This is the upper half of the hot chamber in which wafers are coated. Gas flows lengthwise through it and should go between the wafers, not over them.

Heights are from the chamber's axis.

- **Load, seated:** wafers 182 mm high reach up to 92 mm. Across the chamber they stand in 240 pairs, back to back, at a pitch of 2.38 mm, between end plates 8 mm thick, 620 mm apart over their outsides, that reach 125 mm. The carrier below is 650 mm wide, its rim at −65 mm. Everything enters lengthwise, 10 mm higher.
- **Trough below:** walls 4 mm thick, 678 mm apart over their outsides, ending at −48 mm. The joint is permanent.
- **End flanges:** 1,534 mm between them.
- **Heater:** wound round the chamber, leaving 678 × 338 mm inside. It heats by radiation. Its three spacer plates stand on the hood's ceiling, which carries the heater's 10.6 kg.

The chamber runs at up to 300 °C with vacuum on both sides. Trimethylaluminium, ozone and water vapour touch it. Four per line, 240 a year.

Gas takes the widest way, so the hood follows the outline of the load. Its ceiling lies at 106 mm, 14 mm over the seated wafers and 4 mm over them as they enter. A flat roof high enough for the end plates would leave 48 mm.

The hood still lets more gas pass over the wafers than between them. Flow grows with a gap's width and the cube of its height: 586 × 14³ = 1.6 million over them, against 239 × 182 × 2.1³ = 0.4 million between them. Thin gas slips more easily through narrow gaps, but about twice as much still goes over. The hood can't cure this alone: the load enters 10 mm above its seat, and even a ceiling that touched the entering wafers would pass 586 × 10³ = 0.6 million.

The cure starts at the paddle, whose designer is asked to bring the load in 4 mm above its seat. The prongs bend 3 to 4 mm under the load, so they must be set to rise by as much toward their tips. The ceiling could then come down to 100 mm and the ridges to 134 mm. That would leave 8 mm over the seated wafers, or 586 × 8³ = 0.3 million, and more gas would go between them than over them. The opening in the mouth's flange would have to come down 6 mm with the hood, and the heater's spacer plates to be 6 mm taller to reach it.

The lead engineer must choose before the hood is made: release these changes together, or accept the flow over the wafers. The hood can't come down first, as the entering wafers would strike it.

Gas also slips past the ends of the rows. Between the outermost wafers and each end plate 17.4 mm stay open: 2 × 182 × 17.4³ = 1.9 million, more than goes over the wafers. The hood can't close these gaps. The boats' designer is asked for a hollow filler on the inside of each end plate, 14 mm thick and as high as the wafers. That leaves 3.4 mm, or 0.01 million. Until the fillers are in and the ceiling is down, most of the gas misses the wafers.

The end plates run in two ridges along the sides. Each is 22 mm wide inside and rises to 140 mm. That leaves 5 mm above the raised plates, 5 mm outside them and 9 mm inside.

At −48 mm the sides turn outward into lips that lie on the trough's edges and are welded there. The carrier's raised rim passes 7 mm below.

With vacuum on both sides the wall carries no pressure, only its own weight and the heater's. These bend the ceiling by about 1 mm, so 4 mm sheet is enough. It's 316L for the hot reactive gases, laser cut and folded to 1,534 mm length. A black ceramic coat makes it take up the heater's radiation, which bright steel would mostly reflect.

The part in OpenSCAD (millimetres):

```openscad
// Inner chamber hood. The chamber's axis is x = y = 0; y points up, and z runs along the chamber from its mouth.

$fn = 96;

BOAT_LENGTH = 620;
BOAT_PLATE = 8;
SHELL_LENGTH = 1600;
MOUTH_THICK = 30;
TAIL_Z = MOUTH_THICK + SHELL_LENGTH;
INNER_WIDTH = 678;
INNER_WALL = 4;
INNER_Z = 60;
INNER_FLANGE = 12;
TAIL_GAP = 12;
INNER_LENGTH = TAIL_Z - TAIL_GAP - INNER_Z - 2 * INNER_FLANGE;
HOOD_FOOT_Y = -48;
HOOD_SIDE_X = BOAT_LENGTH / 2 + 5;
HOOD_RIDGE_Y = 140;
CEILING_X = BOAT_LENGTH / 2 - BOAT_PLATE - 9;
CEILING_Y = 106;

// The corners of its inner face, from left to right: the boats' end plates pass along its two ridges.
function hood_outline() = [
    [-HOOD_SIDE_X, HOOD_FOOT_Y],
    [-HOOD_SIDE_X, HOOD_RIDGE_Y],
    [-CEILING_X, HOOD_RIDGE_Y],
    [-CEILING_X, CEILING_Y],
    [CEILING_X, CEILING_Y],
    [CEILING_X, HOOD_RIDGE_Y],
    [HOOD_SIDE_X, HOOD_RIDGE_Y],
    [HOOD_SIDE_X, HOOD_FOOT_Y]
];

// The space under the sheet, run on past the flanges' ends and below them.
// Its outer corners have the inside radius t, its inner corners the outside radius 2 * t.
module under_sheet(outline, t) {
    x = INNER_WIDTH / 2 + 4 * t;
    y = HOOD_FOOT_Y - 4 * t;
    offset(r = -2 * t) offset(delta = 2 * t)
        offset(r = t) offset(delta = -t)
            polygon(concat(
                [[-x, y], [-x, HOOD_FOOT_Y]],
                outline,
                [[x, HOOD_FOOT_Y], [x, y]]
            ));
}

// The section of a folded sheet: the metal lies on the outline, and t is also the inside radius.
module folded(outline, t) {
    intersection() {
        difference() {
            offset(r = t) under_sheet(outline, t);
            under_sheet(outline, t);
        }
        // the flanges' ends
        translate([-INNER_WIDTH / 2, HOOD_FOOT_Y - t])
            square([INNER_WIDTH, HOOD_RIDGE_Y - HOOD_FOOT_Y + 3 * t]);
    }
}

module inner_half(outline) {
    linear_extrude(height = INNER_LENGTH)
        folded(outline, INNER_WALL);
}

module inner_chamber_hood() {
    inner_half(hood_outline());
}

inner_chamber_hood();
```
